Please design the output shaft of a right-angle gear motor for conveyors and mixers. Measure x from the housing's mid-plane toward the customer's end.

Two 40 x 80 x 18 mm ball bearings have their inner faces at x = ±36. The output wheel has a 42 mm bore and a 12 x 8 x 28 mm key, and sits from x = -27.5 to 7.5. A loose spacer fills the gap to the left bearing. A 40 mm lip seal lies at x = 58 to 68. It and the right bearing go on over the customer's end, which is 30 k6 from x = 75 to 135, with an 8 x 7 x 50 mm key and an M10 hole.

A bevel wheel 78.5 mm across turns on a parallel axis 66.2 mm away, beside x = 13 to 24.

Design for 400 Nm, with 5,000 N sideways at x = 105 in any direction, at 36 rpm. The hall is dusty and gets hosed down. We need 3,000 a year.

The weak spot is the shoulder behind the customer's 30 mm end, where a relief groove leaves 29.6 mm. There 5,000 N × 30 mm gives 59 MPa bending and 400 Nm gives 79 MPa torsion, about 150 MPa combined. Normalised C45 yields at about 305 MPa, twice that. But the shaft turns under the side load, so the bending reverses on every turn. A notch factor of about 2 at the groove makes it 118 MPa, where C45 endures some 220 MPa. The steady torsion counts as 79 × √3 = 137 MPa against a tensile strength of 580 MPa. 118/220 + 137/580 = 0.77, below 1, so plain bar is strong enough, if the groove is kept greased against rust. It is turned, the keyways are milled, the seal track is hardened, and track and seats are ground; the grooves let the grinding wheel run out.

A 48 mm collar from x = 7.5 to 36 stops both the output wheel and the right bearing. It clears the bevel wheel by 3 mm.

The wheel seat is 42.06 mm, a 0.06 mm grip. Its first 7 mm is a 41.96 mm pilot, with a 1 mm slope up to the seat, so the wheel finds its key before the seat grips. The pilot starts 0.5 mm inside the hub, so the spacer bears on the wheel and not on the shaft.

The seal track is 39.9 mm, so the bearing slides over it freely. In plain bar it is too soft for this hall, about 200 HB: dust under the lip would wear a groove in it, and the seal would leak. So it is induction-hardened to at least 55 HRC from x = 57 to 70, then plunge-ground. A 20° cone from 36.8 mm opens the seal's lip.

The part in build123d (millimetres):

```python
"""Output shaft, built about Z: z here, like each X in a constant's name, is the brief's x. The keyways face +X."""

from math import isclose, radians, tan
from build123d import *

SLIP = 0.04
SNUG = 0.01
TIGHT = 0.04
HEAVY = 0.06
TRACK = 0.1  # a seal's track lies so far under the seat of the bearing that passes over it
EDGE, RAMP, CENTRE_HOLE = 0.5, 1, 3  # chamfer on turned edges; slope from a pilot up to its seat; depth of a centre hole
RELIEF, CORNER = 1, 0.8  # relief grooves DIN 509 E 1 x 0.2: radius; height over the seat, which a hub's chamfer clears
LIP_LEAD = 20
OUTPUT_WHEEL = dict(module=2, teeth=53, shift=-0.3, helix=11, width=35)
B6208 = (40, 80, 18)
KEY8 = (8, 7, 50, 4, 3.3)
KEY12 = (12, 8, 28, 5, 3.3)
SHIM = 0.5
OUTPUT_SEAL = (40, 80, 10)  # its track is induction-hardened to at least 55 HRC from z = 57 to 70, then plunge-ground
OUTPUT_CONE = 36.8
END_TAP = (8.5, 28, 10, 22)
OUTPUT_END, OUTPUT_TIP = (30, 60), 135
END_CONE = 10  # depth of the centre in the shaft end, DIN 332 D
OUTPUT_BEARING_X, OUTPUT_SEAT, OUTPUT_COLLAR, STAGE_X = 36, 42, 48, -10
OUTPUT_CLIP_X = OUTPUT_BEARING_X + B6208[2] + SHIM


def outline(points, radius=0):
    """A closed outline with rounded corners."""
    with BuildSketch(mode=Mode.PRIVATE) as sketch:
        Polygon(*points, align=None)
        if radius:
            fillet(sketch.vertices(), radius)
    face = sketch.sketch.face()
    return face if face.normal_at().Z > 0 else -face


def turned(profile, radius=0):
    """The solid of a closed profile of (radius, z) about Z."""
    with BuildPart(mode=Mode.PRIVATE) as part:
        with BuildSketch(Plane.XZ) as sketch:
            Polygon(*profile, align=None)
            if radius:
                fillet(sketch.vertices().filter_by(lambda v: v.X > 0), radius)
        revolve(axis=Axis.Z)
    return part.part


def stepped(start, steps):
    """A shaft's outside as (radius, z), from steps of (diameter, z at which it ends); a seal's track adds the diameter at which its cone begins."""
    def corner(d, beside, cone):
        """Where a step meets its neighbour, as (radius, distance into the step)."""
        r = d / 2
        if beside < d - 1:
            return [(cone[0] / 2, 0), (r, (r - cone[0] / 2) / tan(radians(LIP_LEAD)))] if cone else [(r - EDGE, 0), (r, EDGE)]
        if beside > d + 2 * (CORNER + EDGE):
            return [(r + CORNER, 0), (r, CORNER)]
        return [(r, RAMP if d < beside < d + 1 else 0)]

    points, sizes = [], [0, *(step[0] for step in steps), 0]
    for (d, end, *cone), before, after in zip(steps, sizes, sizes[2:]):
        points += [(r, start + z) for r, z in corner(d, before, cone)] + [(r, end - z) for r, z in corner(d, after, cone)[::-1]]
        start = end
    return list(dict.fromkeys(points))


def reliefs(profile):
    """The centres of the relief grooves at the foot of a shaft's shoulders."""
    feet = [(a, b) for a, b in zip(profile, profile[1:]) if isclose(abs(a[0] - b[0]), CORNER) and isclose(b[1] - a[1], CORNER)]
    return [(a[0], a[1] + RELIEF) if a[0] > b[0] else (b[0], b[1] - RELIEF) for a, b in feet]


def shaft(profile):
    """A shaft with its relief grooves, and a 60 degree centre hole in each end."""
    start, end, r = profile[0][1], profile[-1][1], CENTRE_HOLE * tan(radians(30))
    with BuildPart(mode=Mode.PRIVATE) as part:
        with BuildSketch(Plane.XZ):
            add(outline([(0, start + CENTRE_HOLE), (r, start), *profile, (r, end), (0, end - CENTRE_HOLE)]))
            with Locations(*reliefs(profile)):
                Circle(RELIEF, mode=Mode.SUBTRACT)
        revolve(axis=Axis.Z)
    return part.part


def on_shaft(d, z, key):
    """Where a key lies in its shaft: the middle of its underside."""
    return Plane((d / 2 - key[3], 0, z), x_dir=(0, 0, 1), z_dir=(1, 0, 0)).location


def drilled(core, depth, thread, thread_depth):
    """What a 140 degree drill, and a tap after it, take out below z = 0."""
    return turned([(0, 0), (thread / 2, 0), (thread / 2, -thread_depth), (core / 2, -thread_depth), (core / 2, -depth), (0, -depth - core / 2 * tan(radians(20)))])


def tapped_centre(hole, cone):
    """A tapped hole in a shaft's end, DIN 332 D, below z = 0."""
    return [drilled(*hole), turned([(0, 0), (cone * tan(radians(30)), 0), (0, -cone)])]


def pilot_end(seat, toward):
    """A hub comes on from the side toward, over a slip-fit pilot; its seat begins to grip here, once the key's flanks have entered."""
    _, z, key = seat
    return z + toward * ((key[2] - key[0]) / 2 - RAMP)


OUTPUT_KEYS = [(OUTPUT_SEAT, STAGE_X - 2, KEY12), (OUTPUT_END[0], OUTPUT_TIP - OUTPUT_END[1] / 2, KEY8)]
OUTPUT_KEYWAYS = [(d, z, (key[0] - TIGHT, key[1], key[2] - TIGHT, *key[3:])) for d, z, key in OUTPUT_KEYS]  # P9: the keys are tight
OUTPUT_PROFILE = stepped(-OUTPUT_BEARING_X - B6208[2], [
    (B6208[0] + SNUG, STAGE_X - OUTPUT_WHEEL["width"] / 2 + EDGE), (OUTPUT_SEAT - SLIP, pilot_end(OUTPUT_KEYS[0], -1)), (OUTPUT_SEAT + HEAVY, STAGE_X + OUTPUT_WHEEL["width"] / 2),
    (OUTPUT_COLLAR, OUTPUT_BEARING_X), (B6208[0] + SNUG, OUTPUT_CLIP_X), (OUTPUT_SEAL[0] - TRACK, OUTPUT_TIP - OUTPUT_END[1], OUTPUT_CONE), (OUTPUT_END[0], OUTPUT_TIP)])


def make_key(key):
    with BuildPart() as part:
        with BuildSketch():
            SlotOverall(key[2], key[0])
        extrude(amount=key[1])
    return part.part


with BuildPart() as part:
    add(shaft(OUTPUT_PROFILE))
    add([on_shaft(*seat) * make_key(seat[2]) for seat in OUTPUT_KEYWAYS], mode=Mode.SUBTRACT)
    with Locations((0, 0, OUTPUT_TIP)):
        add(tapped_centre(END_TAP, END_CONE), mode=Mode.SUBTRACT)

result = part.part
```
